- Cross member at the rear of a breaker's cradle. It holds three insulating terminal blocks against the push of the breaker's contacts going home.
- Needed: 1,200 a year. One design serves two heights, the blocks' lower ends and their middles.
- Datum: x from the middle block, y forward from the front of the 3 mm frames that lie between bar and blocks, z from the line of block bolts.
- Blocks: at x -160, 0 and 160. Lower ends: one M10 bolt on each block's centre. Middles: two M8 bolts, 33 either side of it.
- Cradle sides: inner faces at x ±279, each with a 9 mm hole at y 20, z 0, reached from outside.
- Load: racking pushes with 1.5 kN. Half of it reaches the middle bar, 250 N rearward at each block.
- Room: insulating shrouds at z ±21; shutter mask at y 42.

Three pushes of 250 N on a 558 mm span bend the bar rearward with 375 x 279 - 250 x 160 = 65 N m at its middle. A flat 4 mm strip, 35 high, would see about 700 MPa and fold.

So the bar is an angle. Its lower edge turns forward into a flange, 30 mm deep over the web, and the stress at the middle bolt hole drops to about 75 MPa. The flange's underside lies at z -20, just inside the shrouds' 21.

Both ends fold forward into tabs that lie on the cradle sides. They are tapped M8, so the bar is bolted from outside without loose nuts.

Each pole has an 11 mm hole for the lower bolt and two of 9 mm for the middle ones, so the same piece fits both heights. Two more 9 mm holes lie 67.5 from each pole's centre.

It is laser cut and folded from 4 mm steel, then zinc plated.

CAD program (CadQuery, mm):

```python
"""Block bar."""

import cadquery as cq

CLEAR = {3: 3.4, 4: 4.5, 5: 5.5, 6: 6.6, 8: 9, 10: 11, 12: 13.5}
POLE_PITCH = 160
EDGE_BREAK, SHORT_EDGE = 0.3, 7  # large sheets: the break on their cut edges, left undrawn on shorter edges
POLES = (-POLE_PITCH, 0, POLE_PITCH)
CRADLE_IN, CRADLE_T, CRADLE_BEND = 279, 4, 3
MEMBER_Y = 422
MEMBER_BOLT_Y = 406
BAR_H = 30
BAR_TAB_LOW, BAR_FLANGE_Y = -12, 396
BLOCK_Y = MEMBER_Y + CRADLE_T
BLOCK_MID_X = 33
BLOCK_CORNER_X = 67.5


def make_block_bar():
    """An angle: its flange carries the contacts' thrust to the cradle's sides.

    Here y runs rearward, and the brief's y 0 is the web's rear face, at BLOCK_Y.
    """
    tab_y = MEMBER_BOLT_Y - 12
    tab_h = BAR_H / 2 - BAR_TAB_LOW
    flange_top = BAR_TAB_LOW - 1 - CRADLE_BEND
    flange_low = flange_top - CRADLE_T
    length = 2 * (CRADLE_IN - 8)
    centered = (True, False, False)

    # The web with a tab folded forward at each end
    member = (
        cq.Workplane("XY", origin=(0, tab_y, BAR_TAB_LOW))
        .box(2 * CRADLE_IN, BLOCK_Y - tab_y, tab_h, centered=centered)
        .edges("|Z and >Y")
        .fillet(CRADLE_BEND + CRADLE_T)
    )
    member_inside = (
        cq.Workplane("XY", origin=(0, tab_y, BAR_TAB_LOW))
        .box(2 * (CRADLE_IN - CRADLE_T), MEMBER_Y - tab_y, tab_h, centered=centered)
        .edges("|Z and >Y")
        .fillet(CRADLE_BEND)
    )

    # The flange folded forward along the bottom
    angle = (
        cq.Workplane("XY", origin=(0, BAR_FLANGE_Y, flange_low))
        .box(length, BLOCK_Y - BAR_FLANGE_Y, -flange_low, centered=centered)
        .edges("|X and >Y and <Z")
        .fillet(CRADLE_BEND + CRADLE_T)
    )
    angle_inside = (
        cq.Workplane("XY", origin=(0, BAR_FLANGE_Y, flange_top))
        .box(length, MEMBER_Y - BAR_FLANGE_Y, -flange_top, centered=centered)
        .edges("|X and >Y and <Z")
        .fillet(CRADLE_BEND)
    )
    piece = member.cut(member_inside).union(angle.cut(angle_inside))

    # Bolt holes
    pole_holes = (
        cq.Workplane("XZ", origin=(0, BLOCK_Y, 0))
        .pushPoints([(pole, 0) for pole in POLES])
        .circle(CLEAR[10] / 2)
        .extrude(CRADLE_T)
    )
    block_xs = (-BLOCK_MID_X, BLOCK_MID_X, -BLOCK_CORNER_X, BLOCK_CORNER_X)
    block_holes = (
        cq.Workplane("XZ", origin=(0, BLOCK_Y, 0))
        .pushPoints([(pole + x, 0) for pole in POLES for x in block_xs])
        .circle(CLEAR[8] / 2)
        .extrude(CRADLE_T)
    )
    tab_holes = (
        cq.Workplane("YZ")
        .center(MEMBER_BOLT_Y, 0)
        .circle(8 / 2)
        .extrude(CRADLE_IN, both=True)
    )
    piece = piece.cut(pole_holes).cut(block_holes).cut(tab_holes)

    # Holes, the outlines running tangent through the bends, and the free ends of tabs and flange
    return (
        piece.edges()
        .filter(
            lambda e: e.geomType() == "CIRCLE"
            or (e.Length() > SHORT_EDGE and e.Center().y < BAR_FLANGE_Y + 1)
        )
        .chamfer(EDGE_BREAK)
    )


result = make_block_bar()
```
